A rubber bellows ends on a plastic tube, and this part clamps it there watertight. The joint flexes all day under up to 4 m of fresh water, and the bellows also passes 4.2 N m of torsion into the tube.

Distances run along the axis from the joint's centre.
- The rubber sleeve is 1.3 mm thick on a Ø75 seat, from 31.5 to 40. Its bead sits in a groove at the far end. It wants 20 to 25 % squeeze, and then still presses with about 1.1 MPa once relaxed.
- Next comes the tube's collar, Ø76.8, from 40 to 41.3, then a Ø74.9 spigot.
- A hull shell of Ø78 outside and Ø75 bore slides on afterwards. Its end stands at 42.5.
- Fin tips pass 42 mm from the axis.

The part goes on from the spigot's side. It must not creep off, and must come off for a new bellows. Yearly need: 120.

A closed ring squeezes evenly all round, which a band with a screw does not, and it leaves no lump under the fin tips. At 120 a year it is turned and parted from 6061 tube, then anodised black.

The bore is Ø77. It leaves 1.0 mm for 1.3 mm of rubber, a squeeze of 23 %, and just passes the Ø76.8 collar. A flare of 0.4 mm over 1.2 mm leads it over the sleeve.

At the shell's end an inward lip of Ø75.1 slides over the spigot and stops on the collar. It is 1.2 mm long, so it fills the gap between collar and shell. Once the shell is on, the ring can't move either way, and it needs no fastener.

The outside is Ø81, 1.5 mm clear of the fin tips, with its front edge rounded R1.2. The 2 mm wall carries about 1.1 × 38.5 / 2 = 21 MPa of hoop stress.

CAD program (FreeCAD, mm):

```python
"""Cuff. Its flared front end is z = 0, which lies 31 from the joint's centre; z runs toward the shell."""

import math

import FreeCAD as App
import Part
from FreeCAD import Vector

PITCH = 185
LEAD_IN = 0.3
SHELL_L = 100
SHELL_MOUTH = 75
SHELL_END = (PITCH - SHELL_L) / 2  # from the joint's centre
CUFF_D, CUFF_FROM, CUFF_EDGE_R = 81, 31, 1.2
CUFF_BORE = 77  # squeezes the sleeve by 23 %
CUFF_LIP = 1.2  # caught between the tube's collar and the shell
SPIGOT_D = SHELL_MOUTH - 0.1

r, bore, lip, length = CUFF_D / 2, CUFF_BORE / 2, SPIGOT_D / 2 + 0.1, SHELL_END - CUFF_FROM

edge_start = Vector(r - CUFF_EDGE_R, 0, 0)
edge_end = Vector(r, 0, CUFF_EDGE_R)
k = CUFF_EDGE_R * (1 - math.sqrt(0.5))
edge_arc = Part.Arc(edge_start, Vector(r - k, 0, k), edge_end).toShape()

sides = Part.makePolygon([
    edge_end,
    Vector(r, 0, length - LEAD_IN),
    Vector(r - LEAD_IN, 0, length),
    Vector(lip, 0, length),
    Vector(lip, 0, length - CUFF_LIP),
    Vector(bore, 0, length - CUFF_LIP),
    Vector(bore, 0, 1.2),
    Vector(bore + 0.4, 0, 0),
    edge_start,
])

profile = Part.Face(Part.Wire([edge_arc] + sides.Edges))
cuff = profile.revolve(Vector(0, 0, 0), Vector(0, 0, 1), 360)

result = cuff
Part.show(result)
```
